Please design a red marker for the lower corner of a robot's base cover, front right; the same piece also serves at the rear left. It makes the corner easy to notice and carries no load beyond wiping and the odd scuff.

The cover is white ABS, 3.5 mm thick, and its recess will be cut to suit you. Its skin is a squared round about the robot's axis: half width 237, half length 222, exponent 2.5 at 64 mm above the floor, then 240, 228 and 2.4 at 102 mm, 240, 232 and 2.27 at 140 mm, 239, 235 and 2.15 at 178 mm, 237, 236 and 2.06 at 210 mm, and 236, 236 and 2 at 240 mm. It is one smooth loft through all six levels, so it bulges slightly between them. Seen from the front, you have the area from 120 to 187 mm off centre, on the robot's own right (the viewer's left), and from 71 to 91 mm high. Above and outside that, a moving bumper begins. The cover may not get thinner than 2 mm. It is cleaned with peroxide. 1,200 a year.

A marker on a doubly curved corner has to follow the skin, and flat sheet would not. So I mould it in dark red acrylic, which keeps its gloss and colour through the whole thickness.

From the front it is 60 mm wide and 15 mm high, from 124 to 184 mm off centre. The outer top corner has an 8 mm radius and leans in a little, which keeps it away from the bumper's edge; the others get 1 mm.

The cover can spare a recess of 1.5 mm. The lens is 2 mm thick: 0.1 mm of adhesive lies under it, and 0.6 mm stands proud, so its edge reads as a deliberate step and not as a poor flush fit. Both faces are the cover's own skin with its half axes grown or shrunk, so the glue line is even. Square to this corner, all these depths come out about 5% larger, and the lens 2.1 mm thick. The sides run fore and aft, so the piece drops into its recess along one direction. It is gated at the inner end. The sides are up to 3 mm deep along the mould's draw, and without draft they would scrape on the steel as the piece comes out. So they have about 1 degree, and narrow toward the front face by about 0.05 mm a side. A single taper over the whole piece would not do: the corner falls back by 39 mm from the inner end to the outer, and the strip would grow 0.7 mm a side wider on the way. I therefore set the taper from the front face at each end, and the outline stays within about 0.1 mm of the sizes above.

CAD program (build123d, mm):

```python
"""Right lens."""

import math
from functools import cache
from build123d import *

BOND = 0.1
SLOPE = math.tan(math.radians(1))  # draft


def polar(r, angle, across=0):
    c, s = math.cos(math.radians(angle)), math.sin(math.radians(angle))
    return (r * c - across * s, r * s + across * c)


HULL = [(64, 237, 222, 2.5), (102, 240, 228, 2.4), (140, 240, 232, 2.27), (178, 239, 235, 2.15), (210, 237, 236, 2.06), (240, 236, 236, 2)]
LENS_X, LENS_Z, LENS_DEPTH = (124, 184), (73, 88), 1.5
LENS_FACE_Y = (207, 168)  # its front face at the inner and the outer end


def figure(points):
    """A closed outline; a third number rounds that corner."""
    with BuildSketch() as s:
        Polygon(*[p[:2] for p in points], align=None)
        for p in points:
            if len(p) > 2 and p[2] > 0:
                fillet(s.vertices().sort_by_distance((p[0], p[1], 0))[0], p[2])
    return s.sketch


def upright(y):
    """The plane at y that faces backward; its axes are x and z."""
    return Plane.XZ.offset(-y)


def radial(r, angle, z, across=0):
    return (*polar(r, angle, across), z)


def plan_radius(angle, a, b, n):
    c, s = polar(1, angle)
    return (abs(c / a) ** n + abs(s / b) ** n) ** (-1 / n)


def hull(rows, grow=0.0, ruled=False):
    """A loft through slightly squared rounds, each grown all round."""
    angles = [7.5 * k for k in range(48)]
    wires = [Wire([Edge.make_spline([radial(plan_radius(t, a + grow, b + grow, n), t, z) for t in angles], periodic=True, parameters=list(range(49)))]) for z, a, b, n in rows]
    return Solid.make_loft(wires, ruled)


CUT, KEEP = Mode.SUBTRACT, Mode.INTERSECT


@cache
def base_hull(depth):
    return hull(HULL, -depth)


def lens_outline(grow):
    """Its sides narrow forward; each end has its full size at its own front face."""
    (x0, x1), (z0, z1) = LENS_X, LENS_Z

    def section(y):
        a, b = [grow + (face - y) * SLOPE for face in LENS_FACE_Y]
        return upright(y) * figure([(x0 - a, z0 - a, 1), (x1 + b, z0 - b, 1), (x1 - 2 + b, z1 + b, 8 + grow), (x0 - a, z1 + a, 1)])
    with BuildPart() as p:
        loft([section(y) for y in (150, 220)], ruled=True)
    return p.part


with BuildPart() as p:
    add(lens_outline(0))
    add(base_hull(-0.6), mode=KEEP)
    add(base_hull(LENS_DEPTH - BOND), mode=CUT)

result = p.part
```
